One push button must hold and release two folded, spring-loaded motor pods on its side of a pocket drone. Datum: body centre, y outward, z from the tray's underside.

Each folded pod offers a lug 1.2 thick, top at z 4.2. Its free end lies at x ±35.2 to ±36.6, y about 17, and faces inward, 18° off y. It pushes up with 0.4 N. Pods come down from above and must catch by themselves.

Room: floor z 0.9, lid z 7.1, wall opening 18.4 wide with its outer face at y 27. A return spring, 2.7 in diameter, bears on a seat at y 21.9. The seat's foot, x ±4.8 and from the floor up to z 2.45, stands in the bar's way and must guide it sideways. The spring is 3.8 long at rest (3.4 N) and gives 5.5 N after 1.4 of travel.

Tray ribs limit the movement: outward at y 23.3 (x ±19.2 to ±20.6), inward at y 20.3 (x ±13.2 to ±15.2). Presses off centre must free both pods. We need 400,000 a year.

Button, arms and hooks are one ABS moulding, so both hooks move together and nothing needs joining.

The bar is a flat plate 1.5 mm thick, sliding just above the floor. Its inner edge at y 21.7 meets the stops after 1.4 mm. The button is 18 mm long, so a finger always presses between the two stops, and a firm press settles the bar on both. At the button's very end that takes 5.5 × 15.2 / 6.2 = 13.5 N.

Each hook covers the last 0.7 mm of its lug, with its flat underside 0.2 mm above it. The travel carries the hook 1.3 mm along the lug, which clears it by 0.6 mm. The hook's top is a steep ramp: a pod coming down pushes the bar aside and clicks under.

The hooks overhang the plate with nothing beneath them, so the mould opens straight, without slides. Nine ribs, 0.35 mm high, give the finger grip. Two small cheeks keep the return spring central.

The model, in CadQuery:

```python
"""Latch bar."""

import math
import cadquery as cq

ROTOR_X, ROTOR_Y = 44.8, 27.3
SKEW = 18  # of hinges and cradles
PIVOT_Z = 3.6  # above the tray's underside
DRAFT = 0.7
LEAST_DRAFT = 0.53
LAP = 0.3  # by which a cut runs past, or a rib into, a face
WALL, FLOOR, HEIGHT = 1.1, 0.9, 8.0
SIDE_Y = 27.0
PLATE_T = 0.9
PLATE_Z = HEIGHT - PLATE_T
LUG_T = 1.2
RETURN_D = 2.7
RETURN_L = 3.8
BUTTON_L = 18.0
BUTTON_T = 1.3
TRAVEL = 1.4
SEAT_Y = SIDE_Y - BUTTON_T - RETURN_L  # of the return spring
GRIP_N, GRIP_PITCH, GRIP_W, GRIP_H, GRIP_Z = 9, 1.2, 0.7, 0.35, 1.8
BAR_Z, BAR_T, BAR_TOP = FLOOR + 0.05, 1.5, PLATE_Z - 0.15
BAY_X, BAY_Y = 5.0, 21.7  # the bar's guide
REST_X, REST_Y = (19.2, 20.6), 23.3  # the bar rests on ribs far apart, so that a touch off centre doesn't cock it
ARM_IN = [(15.6, BAY_Y), (18.0, 19.6, 3), (24.0, 18.8, 6), (27.0, 17.7, 6)]
ARM_OUT = [(33.5, 20.3, 2), (25.5, 20.6, 6), (REST_X[1] + LAP, REST_Y), (REST_X[0] - LAP, REST_Y), (16.6, 23.9), (12.9, 24.4)]
FLANGE_X = 12.4
HOOK_U, HOOK_V, HOOK_H, POST_U, POST_V = (11.9, 13.0), -5.15, 2.0, (10.8, 12.7), (-7.75, -6.6)
HOOK_Z = PIVOT_Z + LUG_T / 2 + 0.2
SIN, COS = math.sin(math.radians(SKEW)), math.cos(math.radians(SKEW))


def xy(u, v):
    """A place in the rear right cradle, in the tray's x and y."""
    return ROTOR_X - u * SIN + v * COS, ROTOR_Y - u * COS - v * SIN


def make_latch_bar():
    """The right-hand bar, where it lies in the tray."""
    back, deck = SIDE_Y - WALL, BAR_Z + BAR_T
    post = [xy(u, v) for u, v in ((POST_U[1], POST_V[0]), (POST_U[1], POST_V[1]), (POST_U[0], POST_V[1]), (POST_U[0], POST_V[0]))]
    arm = [(0, SEAT_Y + TRAVEL), (BAY_X, SEAT_Y + TRAVEL), (BAY_X, BAY_Y), *ARM_IN, *post[:3], *ARM_OUT, (FLANGE_X, back), (BUTTON_L / 2 - LAP, back), (BUTTON_L / 2 - LAP, back + LAP), (0, back + LAP)]

    bar = cq.Workplane("XY", origin=(0, 0, BAR_Z)).polyline([p[:2] for p in arm]).close().extrude(BAR_T)
    for x, y, radius in (p for p in arm if len(p) == 3):
        bar = bar.edges(cq.selectors.NearestToPointSelector((x, y, BAR_Z + BAR_T / 2))).fillet(radius)

    # The hook is flat beneath, and has a steep ramp for the lug above.
    hook_y = POST_V[1] - 0.5
    hook = (
        cq.Workplane("XZ", origin=(0, hook_y, 0))
        .polyline([(HOOK_U[0], HOOK_Z), (HOOK_U[1], HOOK_Z), (HOOK_U[1], HOOK_Z + HOOK_H), (HOOK_U[1] - LAP, HOOK_Z + HOOK_H), (HOOK_U[0], HOOK_Z + 0.4)])
        .close()
        .extrude(hook_y - HOOK_V)
        .rotate((0, 0, 0), (0, 0, 1), 270 - SKEW)
        .translate((ROTOR_X, ROTOR_Y, 0))
    )
    end = (
        cq.Workplane("XY", origin=(0, 0, deck))
        .polyline(post)
        .close()
        .extrude(BAR_TOP - deck, taper=DRAFT)
        .union(hook)
    )
    button = (
        cq.Workplane("XY", origin=(0, SIDE_Y - BUTTON_T / 2, BAR_Z))
        .rect(BUTTON_L, BUTTON_T)
        .extrude(BAR_TOP - BAR_Z, taper=LEAST_DRAFT)
    )
    grips = (
        cq.Workplane("XY", origin=(0, SIDE_Y + (GRIP_H - LAP) / 2, GRIP_Z))
        .rarray(GRIP_PITCH, 1, GRIP_N, 1)
        .rect(GRIP_W, GRIP_H + LAP)
        .extrude(BAR_TOP - GRIP_Z, taper=DRAFT)
    )
    spring_cheeks = (
        cq.Workplane("XY", origin=(0, back + (LAP - RETURN_L / 2) / 2, deck))
        .rarray(RETURN_D + WALL + 0.2, 1, 2, 1)
        .rect(WALL, RETURN_L / 2 + LAP)
        .extrude(RETURN_D - LAP, taper=DRAFT)
    )
    return bar.union(end).mirror("YZ", union=True).union(button).union(grips).union(spring_cheeks)


result = make_latch_bar()
```
